Inside each large joint of a robot arm, a plate closes the rear of the motor case. It carries the motor shaft's rear bearing and the brake. Three joints per arm and 20 arms make 60 a year.

Datum is the case's rear face. The aluminium case is 90 mm across with a 74.04 mm bore, and has three M3 threads on an 80 mm circle, at 60°, 180° and 300°. The bearing is 25 × 37 × 7 mm and starts 2 mm inside the datum. It must slide in its seat, pushed forward by a disc spring that needs 1 mm behind it. The shaft goes on through, 25 mm thick.

The brake sits on the plate's rear with three M3 screws on a 56 mm circle, at 0°, 120° and 240°, and holds 1.6 N m. The motor's 3 mm lead comes out 30 mm from the axis at 150°; its plug is already fitted. A silicone sleeve on the lead, 3.9 mm across, guards it in the plate. The joint runs warm.

Shaft and motor run true only if the bearing sits true to the case. So the plate has a 74.00 mm pilot, 2 mm high, for the case's bore, and pilot and bearing seat are turned in one set-up.

The seat is 37.02 mm wide, so the bearing slides, and 8 mm deep for bearing and spring. Starting 2 mm inside the case, it ends 6 mm behind the datum. A 1 mm lip then holds the spring, which makes the plate 7 mm thick. The lip's 27 mm bore clears the shaft.

Three 3.4 mm holes match the case's threads. Three tapped M3 holes take the brake: 1.6 N m on a 28 mm radius is 19 N per screw.

The lead can't be threaded through with its plug on. A 3 mm slot from the edge lets it be laid in, down to a 4 mm hole. The sleeve then slides into the hole and is set in silicone, so that no edge chafes the lead.

The plate is 6061 aluminium, so it grows with the aluminium case when warm.

The model, in build123d:

```python
"""Large bearing plate. The case's rear face, the brief's datum, lies at z = 78, and z runs to the rear."""

import math
from functools import cache
from typing import NamedTuple
from build123d import *

class Large:
    """Base, shoulder and elbow joints. z runs from the seam at the output toward the cap."""
    name, d, room, hub, branch = "Large", 116, 106, 65.8, 72
    neck, neck_d, spigot, radial, radial_length = 12, 113, 106, 4, 10
    cap_low, cap_high, cap_top, cap_d = 18, 58.5, 61, 104
    unit_d, unit_circle, unit_screw, unit_length, unit_count = 110, 102, 4, 30, 12
    web, collar, cord, spline_d, race_d, cup_d = 3, 8, 2, 86, 88, 64
    out_circle, out_screw, out_length, out_count = 77, 4, 25, 16  # the reducer's screws, class 12.9 at 4.5 N m, 4.5 kN each at least: with a friction of 0.12 each ring of them holds 330 N m, twice the 162 that the brake holds through the 101:1 reducer
    spline_z, hat_z, case_z, ring_z, ring_top, ring_d = 15, 30, 33, 38, 48, 92
    case_d, stator_d, gap_d, stator_z, stator_top, plate_z, brake_z = 90, 74, 45, 45, 75, 78, 85
    bearing, bearing_z, shaft_d, shaft_bore = (25, 37, 7), 37, 28, 19
    tube_d, tube_bore, cable_d, tube_bearing = 18, 15, 4, (17, 23, 4)
    brake_d, brake_circle, brake_screw, lead_r, lead_d = 64, 56, 3, 30, 3
    encoder_z, encoder_top, track_d, post_circle, post, top_post, board_d, board_bore = 98, 107.5, 34, 80, 25, 6, 96, 15
    plug_z, tube_port, branch_port, motor_swing = 4, 20, 30, -80
    brake_length, rated, peak = 25, 129, 150  # N m at the joint: 1.8 x 101 x 0.71


CAP_SCREWS = (60, 180, 300)
BRAKE_SCREWS = (0, 120, 240)
LEAD_TURN = 150
BEARING_FIT = 0.01
SPRING_ROOM = 1
DOWN = (0, 0, -1)


def sin(a):
    return math.sin(math.radians(a))


def cos(a):
    return math.cos(math.radians(a))


def tan(a):
    return math.tan(math.radians(a))


def outline(corners, plane=Plane.XY):
    """A face through corners (u, v), or (u, v, radius) where one is rounded."""
    with BuildSketch() as sketch:
        Polygon(*[c[:2] for c in corners], align=None)
        for u, v, radius in (c for c in corners if len(c) > 2):
            fillet(sketch.vertices().sort_by_distance((u, v, 0))[0], radius)
    return plane * sketch.face()


def block(x0, x1, y0, y1, z0, z1):
    return Solid.make_box(x1 - x0, y1 - y0, z1 - z0, Plane((x0, y0, z0)))


PITCH = {2.5: 0.45, 3: 0.5, 4: 0.7, 5: 0.8, 6: 1, 8: 1.25, 10: 1.5, 12: 1.75}
CLEAR = {2.5: 2.9, 3: 3.4, 4: 4.5, 5: 5.5, 6: 6.6, 8: 9, 10: 11, 12: 13.5}


class Hole(NamedTuple):
    """thread: the tapped length, in a hole of nominal size d. sink: a 90 degree countersink's size. fine: the pitch, if it isn't the coarse one."""
    at: tuple
    along: tuple
    d: float
    depth: float
    thread: float = 0
    sink: float = 0
    reamed: bool = False
    fine: float = 0

    @property
    def pitch(self):
        return self.fine or PITCH[self.d]


def polar(circle, turn, z=0):
    return (circle / 2 * cos(turn), circle / 2 * sin(turn), z)


def turned(corners):
    """The half section of a turned piece, from corners (radius, z)."""
    return outline(corners, Plane.XZ)


def drills(holes):
    """What the drills, taps and countersinks take away."""
    solids = []
    for h in holes:
        r = (h.d - h.pitch if h.thread else h.d) / 2
        mouth = [(h.sink / 2, -1), (h.sink / 2, 0), (h.d / 2, (h.sink - h.d) / 2)] if h.sink else [(h.d / 2, -0.5)]
        thread = [(h.d / 2, h.thread), (r, h.thread)] if h.thread else []
        section = turned([(0, mouth[0][1]), *mouth, *thread, (r, h.depth), (0, h.depth + r * tan(31))])
        solids.append(Plane(h.at, z_dir=h.along) * Solid.revolve(section, 360, Axis.Z))
    return solids


def bearing_seat(bearing):
    """The outer rings slide in, so that nothing is pressed through the balls."""
    return bearing[1] + 2 * BEARING_FIT


def bearing_plate_holes(s):
    thick = s.brake_z - s.plate_z
    return [*[Hole(polar(s.post_circle, t, s.brake_z), DOWN, CLEAR[3], thick + 0.5) for t in CAP_SCREWS],
            *[Hole(polar(s.brake_circle, t, s.brake_z), DOWN, s.brake_screw, thick + 4.5, thick + 3.2) for t in BRAKE_SCREWS],
            Hole(polar(2 * s.lead_r, LEAD_TURN, s.brake_z), DOWN, s.lead_d + 1, thick + 2.5)]


@cache
def make_bearing_plate(s):
    seat, wide, lip = bearing_seat(s.bearing), s.bearing[2] + SPRING_ROOM, s.bearing[0] / 2 + 1
    z, pilot = s.plate_z - 2, s.stator_d / 2
    with BuildPart() as part:
        revolve(turned([(seat / 2 + 0.5, z), (pilot - 0.5, z), (pilot, z + 0.5), (pilot, s.plate_z), (s.case_d / 2, s.plate_z), (s.case_d / 2, s.brake_z - 0.5), (s.case_d / 2 - 0.5, s.brake_z),
                        (lip, s.brake_z), (lip, z + wide), (seat / 2, z + wide), (seat / 2, z + 0.5)]), Axis.Z)
        add(drills(bearing_plate_holes(s)), mode=Mode.SUBTRACT)
        add(block(s.lead_r, s.case_d, -s.lead_d / 2, s.lead_d / 2, z, s.brake_z).rotate(Axis.Z, LEAD_TURN), mode=Mode.SUBTRACT)  # the motor's lead is laid in from the edge
    return part.part


result = make_bearing_plate(Large)
```
